Three flat flex leads, each 0.07 mm thick and 4 mm wide, wind like a clock spring as a camera pans 330° either way. They need a core that turns with the motor's hollow shaft and guides their 2.6 mm wide tails into it. Distances run outward from the shaft's end face. The shaft has a 4 mm bore with a 45° flare to 5.6 mm at the mouth. A still circuit board and a cup's floor lie from 3.4 to 5.2 mm, both with a 5 mm hole; the leads wind between 5.6 and 9.6 mm, and a lid stands at 10.5 mm. The core is fixed for good and sees only the leads' slight pull, at -20 to about 85 °C. Yearly need: 8,000.

The leads last longest on a thick core, but it must pass the 5 mm hole without rubbing. At 4.2 mm it has 0.4 mm of clearance all round. It ends 9.8 mm from the shaft's face, just beyond the leads and 0.7 mm short of the lid.

A 3.9 mm spigot, 8 mm long, goes into the 4 mm bore and leaves 0.05 mm all round for epoxy. Between the two diameters a small cone seats in the shaft's flare, which sets the height without a gauge.

A slot 1 mm wide runs the full length. It is about 3 mm deep, so the 2.6 mm tails lie in it on edge, one against the next. Its mouth is rounded to 0.6 mm, so the leads turn in without a crease. Behind the slot 1.1 mm of material, or 0.95 mm in the spigot, holds the core together.

Such a slot is slow to mill in so thin a rod. Moulded in PA6, with the mould parted along the axis and a blade forming the slot, it comes at no extra step.

CAD program (build123d, mm):

```python
"""Flex arbor. The hollow shaft's end face lies at z = -3.2, and outward from it is -z. It seats in the hollow shaft's flare; the flex leads turn into its slot over a rounded mouth, and their tails run down it."""

import math
from build123d import *

CUT = Mode.SUBTRACT
DRAFT = 1.5
LIP_R = 0.4


def tan(degrees):
    return math.tan(math.radians(degrees))


BOND = 0.1
DRIVE_H = 14.5
SPINDLE_LOW = -3.2
SPINDLE_TOP = DRIVE_H + 1.5
SPINDLE_BORE = 4
SPINDLE_IN = [(SPINDLE_BORE / 2 + 0.8, SPINDLE_LOW), (SPINDLE_BORE / 2, SPINDLE_LOW + 0.8), (SPINDLE_BORE / 2, SPINDLE_TOP - 0.4), (SPINDLE_BORE / 2 + 0.4, SPINDLE_TOP)]  # flared for the leads
BOARD_SEAT = -6.6
GIMBAL_BOARD_T = 1
BOARD_BACK = BOARD_SEAT - GIMBAL_BOARD_T
FLEX_RIM = BOARD_BACK - 5.4
ARBOR_D = 4.2
ARBOR_SPIGOT = 8
ARBOR_SLOT = 1
ARBOR_WEB = 1.1


def inset_corners(points, inset):
    """The corners (x, y, radius) of an outline whose sides are moved in, all alike or each by its own amount."""
    count = len(points)
    moves = inset if isinstance(inset, list) else [inset] * count
    spots = [Vector(p[0], p[1]) for p in points]
    hand = math.copysign(1, sum(spots[k - 1].cross(spots[k]).Z for k in range(count)))
    corners = []
    for k, spot in enumerate(spots):
        before, after = (spot - spots[k - 1]).normalized(), (spots[(k + 1) % count] - spot).normalized()
        turn = before.cross(after).Z
        moved = spot + (after * moves[k - 1] - before * moves[k]) * (hand / turn)
        radius = points[k][2] if len(points[k]) > 2 else 0
        shrink = (moves[k - 1] + moves[k]) / 2 * math.copysign(1, turn * hand)
        corners.append((moved.X, moved.Y, radius and max(radius - shrink, min(radius, 0.4))))
    return corners


def sketch(points, inset=0):
    """The face inside an outline of (x, y) or (x, y, corner radius)."""
    corners = inset_corners(points, inset)
    spots = [Vector(x, y) for x, y, _ in corners]
    ends, edges = [], []
    for k, (spot, (_, _, radius)) in enumerate(zip(spots, corners)):
        back, on = (spots[k - 1] - spot).normalized(), (spots[(k + 1) % len(spots)] - spot).normalized()
        half = math.acos(back.dot(on)) / 2
        run = radius / math.tan(half)
        ends.append((spot + back * run, spot + (back + on).normalized() * (radius / math.sin(half) - radius), spot + on * run))
    for k, (start, middle, end) in enumerate(ends):
        if corners[k][2]:
            edges.append(Edge.make_three_point_arc(start, middle, end))
        edges.append(Edge.make_line(end, ends[(k + 1) % len(ends)][0]))
    return Face(Wire(edges))


def stack(points, levels, plane=Plane.XY, mode=Mode.ADD):
    """An outline lofted through (height, inset) levels."""
    return loft([plane.offset(z) * sketch(points, inset) for z, inset in levels], ruled=True, mode=mode)


def pad(points, start, end, draft=DRAFT, plane=Plane.XY, mode=Mode.ADD):
    """An outline extruded from start to end, narrowing by the draft."""
    if not draft:
        return extrude(plane.offset(start) * sketch(points), end - start, dir=plane.z_dir, mode=mode)
    return stack(points, [(start, 0), (end, abs(end - start) * tan(draft))], plane, mode)


def spun(profile, plane=Plane.XY, mode=Mode.ADD):
    """A (radius, z) outline revolved about the plane's normal."""
    return revolve(plane * (Plane.XZ * sketch(profile)), Axis(plane.origin, plane.z_dir), mode=mode)


r, spigot, (flare, mouth) = ARBOR_D / 2, (SPINDLE_BORE - BOND) / 2, SPINDLE_IN[0]
low, bottom, half = mouth + flare - spigot + ARBOR_SPIGOT, ARBOR_WEB - r, ARBOR_SLOT / 2
slot = [(bottom, half, LIP_R), (r, half + (r - bottom) * tan(DRAFT), 0.6), (r / 2, r + 0.2), (r + 1, r + 0.2)]
with BuildPart() as arbor:
    spun([(0, FLEX_RIM), (r - 0.4, FLEX_RIM), (r, FLEX_RIM + 0.4), (r, mouth + flare - r), (spigot, mouth + flare - spigot), (spigot, low - 0.5), (spigot - 0.5, low), (0, low)])
    pad([*slot, *((x, -y, *radius) for x, y, *radius in reversed(slot))], FLEX_RIM, low, 0, mode=CUT)

result = arbor.part
```
